- Closes a toy's worm gearbox and holds the shafts' upper ends; 200,000 a year, greased.
- Datum: output axis, z up. The case meets it at z 1.25, within x -23 to 32.6 and y -25 to 11.6. The toy's shell rounds in at the +x end, so the lid stays under a slope from z 17 at x 25.5 to z 11.7 at x 32.6.
- Output gear: top at z 14.6, with an 8 mm journal above. A turning cup, 26 mm wide, starts at z 17.3.
- Steel pins, 2 mm, length ±0.5: at (12.5, -2.75) to z 16.6, gears to 14.7; at (22.5, -2.75) to z 14.6, gears to 9.6.
- Motor along x at y -12.7, z 1.25: can x -21 to 4, 20.1 wide, 15.1 high; end bosses 6.15 and 10 mm. Terminals on top at x -20.5 to -16.5.
- Case bosses, 5.5 mm, at (-16, 4) and (20.9, -15.2), rise 1.2 mm above the joint for 2.6 mm screws.
- A switch on top has pegs of 2.3 and 1.5 mm at (15.6, -10) and (15.6, -13.6).
- Gear force: up to 64 N.

The turning cup limits the height, so the roof's top lies at z 17, with 1.5 mm walls. Everything faces along z, and the lid moulds in ABS without slides.

The journal runs in an 8.2 mm bore, about 1.7 mm long above its lead-in. Even if it took all 64 N, the pressure would be 64 / (8 x 1.7) = 4.7 MPa.

The longer pin may reach z 17.1, above the roof, so its hole goes through and the cup keeps it in. The shorter pin gets a blind hole to z 15.2, which allows for its tolerance. Lead-ins guide both pins and the journal as the lid goes on.

Half-round seats hold the motor's end bosses, and a rib stands 0.1 mm over its flat. A slot in the roof lets the leads out. Sockets of 5.7 mm locate the lid on the case bosses, with 2 mm of plastic under each screw head.

CAD program (build123d, mm):

```python
"""Gear lid."""

from collections import namedtuple
from math import atan2, cos, hypot, radians, sin, tan
from build123d import *

SUB = Mode.SUBTRACT
DRAFT = 0.7
PLAY = 0.2  # between moulded pieces


def rect(x0, x1, y0, y1, r=0):
    return [(x0, y0, r), (x1, y0, r), (x1, y1, r), (x0, y1, r)]


THROUGH = 2.8
BOSS = 5.5
TUBE = 8.2
WELL = 5.4
SEAT = 2.0
Screw = namedtuple("Screw", "x y level gap spigot", defaults=(0, 0, 0))  # level is minus the z of the case boss's top; gap and spigot stay 0 here
SOCKET_DEEP = 1.2
LEAD_IN = 0.4
FINE = 0.5
COARSE = 0.8
PINION_Z = 10
WHEEL_Z = 30
OUTPUT_Z = 22
SHIFT = 0.25
FINE_GAP, COARSE_GAP = FINE * (PINION_Z + WHEEL_Z) / 2, COARSE * (PINION_Z + OUTPUT_Z) / 2
WHEEL_FACE = 2.5
GEAR_HEIGHT = 6.2
LAST_HEIGHT = 8.4
OUTPUT_FACE = 4.5
LEVELS = (0, 3.4, 6.3, 10.1)  # undersides of the three compound gears and of the output gear
WORM_R = 2.6
MOTOR_FLATS = 15.1
MOTOR_NOSE = 6.15
MOTOR_TAIL = 10
BOX = [(-23, -25, 3), (20, -25, 4), (32.6, -7, 5), (32.6, 2.6, 5), (17.5, 11.6, 5), (-18, 11.6, 3), (-23, 6.6, 3)]
BOX_X = (-23, 32.6)
BOX_Z = (-7.9, 17)
BOX_WALL = 1.5
SHAFT_1 = (COARSE_GAP * cos(radians(12.4)), -COARSE_GAP * sin(radians(12.4)))
SHAFT_2 = (SHAFT_1[0] + FINE_GAP, SHAFT_1[1])
MOTOR_AT = (4, SHAFT_1[1] - WORM_R - FINE * (WHEEL_Z / 2 - SHIFT), WHEEL_FACE / 2)
SHAFT_FOOT = -5.4
PIN_TOLERANCE = 0.5
BOX_SCREWS = [Screw(x, y, -MOTOR_AT[2] - SOCKET_DEEP) for x, y in ((-16, 4), (20.9, -15.2))]
JOURNAL = 8
SWITCH_AT = (18, -12)
SWITCH_PEGS = ((-2.4, 2, 2.3), (-2.4, -1.6, 1.5))
DRIVE_PIN = 20


def contour(points, grow=0, z=0):
    """A closed wire through corners (x, y) or (x, y, radius), moved outward by grow."""
    if sum(a[0] * b[1] - b[0] * a[1] for a, b in zip(points, points[1:] + points[:1])) < 0:
        points = points[::-1]
    spots, corners = [Vector(p[0], p[1], z) for p in points], []
    for k, here in enumerate(spots):
        a, b = (here - spots[k - 1]).normalized(), (spots[(k + 1) % len(spots)] - here).normalized()
        turn = atan2(a.cross(b).Z, a.dot(b))
        at = here + Vector(a.Y + b.Y, -a.X - b.X) * (grow / (1 + a.dot(b)))
        if len(points[k]) > 2 and points[k][2]:
            r = max(points[k][2] + (grow if turn > 0 else -grow), 0.2)
            run = r * tan(abs(turn) / 2)
            corners.append((at - a * run, at + (b - a).normalized() * (hypot(r, run) - r), at + b * run))
        else:
            corners.append((at,))
    edges = []
    for this, following in zip(corners, corners[1:] + corners[:1]):
        if len(this) == 3:
            edges.append(Edge.make_three_point_arc(*this))
        edges.append(Edge.make_line(this[-1], following[0]))
    return Wire(edges)


def stack(points, *levels):
    """A solid through one outline at several (z, grow)."""
    return Solid.make_loft([contour(points, grow, z) for z, grow in levels], ruled=True)


def prism(points, z0, z1, grow=0, draft=DRAFT):
    """An outline that narrows from z0 to z1; a negative draft widens it."""
    return stack(points, (z0, grow), (z1, grow - abs(z1 - z0) * tan(radians(draft))))


def pin(x, y, d, z0, z1, draft=DRAFT):
    """A round post of diameter d at z0, which narrows toward z1; a negative draft widens it."""
    at, high = Plane((x, y, z0), x_dir=(0.6, 0.8, 0), z_dir=(0, 0, z1 - z0)), abs(z1 - z0)
    return Solid.make_cone(d / 2, d / 2 - high * tan(radians(draft)), high, at) if draft else Solid.make_cylinder(d / 2, high, at)


def hollow(room, *inside):
    """A shell's room, less the ribs and bosses that stand in it."""
    return room.cut(*inside)


def lead_in(x, y, d, z, way):
    """The chamfer at the mouth of a hole that goes in from z."""
    return pin(x, y, d + 2 * LEAD_IN + 0.2, z - way * 0.1, z + way * (LEAD_IN + 0.1), 45)


def motor_seats():
    """Half-round seats for the motor's two bosses."""
    x, y, z = MOTOR_AT
    return [Solid.make_cylinder(d / 2 + 0.05, 4, Plane((start, y, z), z_dir=(1, 0, 0))) for d, start in ((MOTOR_NOSE, x - 1), (MOTOR_TAIL, BOX_X[0] - 1))]


def box_skin(side, wall=0.0):
    """The lid (+1) or the case, from the motor's axis."""
    skin = prism(BOX, MOTOR_AT[2] - side * bool(wall), BOX_Z[side > 0] - side * wall, -wall)
    return skin.split(Plane((SHAFT_2[0] + 3, 0, BOX_Z[1]), z_dir=(0.6, 0, 0.8)).offset(-wall), Keep.BOTTOM) if side > 0 else skin


def box_half(side):
    """The outside, and the room less the motor's bulkhead."""
    return box_skin(side), box_skin(side, BOX_WALL) - prism([(MOTOR_AT[0] + x, y) for x, y in ((0.25, -26), (1.55, -26), (1.55, -8.4), (0.25, -8.9))], MOTOR_AT[2], BOX_Z[side > 0], draft=-0.5)


roof, (outside, room) = BOX_Z[1] - BOX_WALL, box_half(1)
shafts, z = [(SHAFT_1, LEVELS[2] + LAST_HEIGHT, 4.4), (SHAFT_2, LEVELS[1] + GEAR_HEIGHT, 4.4)], MOTOR_AT[2]
with BuildPart() as lid:
    add(outside)
    add(hollow(room, *(pin(s.x, s.y, TUBE, z, roof + 1, -0.5) for s in BOX_SCREWS), *(pin(*at, d, top + 0.2, roof + 1, -0.5) for at, top, d in shafts),
               pin(0, 0, JOURNAL + 3, LEVELS[3] + OUTPUT_FACE + 0.25, roof + 1, 0), prism(rect(-7, -5.8, -26, -8.5), z + MOTOR_FLATS / 2 + 0.1, roof + 1, draft=-DRAFT)), mode=SUB)
    add([*(pin(s.x, s.y, WELL, SEAT - s.level, 20, -0.5) for s in BOX_SCREWS), *(pin(s.x, s.y, THROUGH, 0, 6, 0) for s in BOX_SCREWS), *(pin(s.x, s.y, BOSS + PLAY, -s.level, z - 1, -DRAFT) for s in BOX_SCREWS),
         pin(0, 0, JOURNAL + PLAY, 10, 20, 0), *motor_seats()], mode=SUB)
    add([pin(*SHAFT_1, 2.05, 5, 20, 0), pin(*SHAFT_2, 2.02, SHAFT_FOOT + DRIVE_PIN + PIN_TOLERANCE + 0.1, 5, -0.6)], mode=SUB)  # the clutch's cup covers the open one
    add([*(lead_in(*at, 1.75, top + 0.2, 1) for at, top, _ in shafts), lead_in(0, 0, JOURNAL + PLAY, LEVELS[3] + OUTPUT_FACE + 0.25, 1)], mode=SUB)
    add([prism(rect(-20.5, -16.5, -22, -8, 1), roof - 1, 20), *(pin(SWITCH_AT[0] + x, SWITCH_AT[1] + y, d + 0.1, roof - 0.1, 20, 0) for x, y, d in SWITCH_PEGS)], mode=SUB)

result = lid.part
```
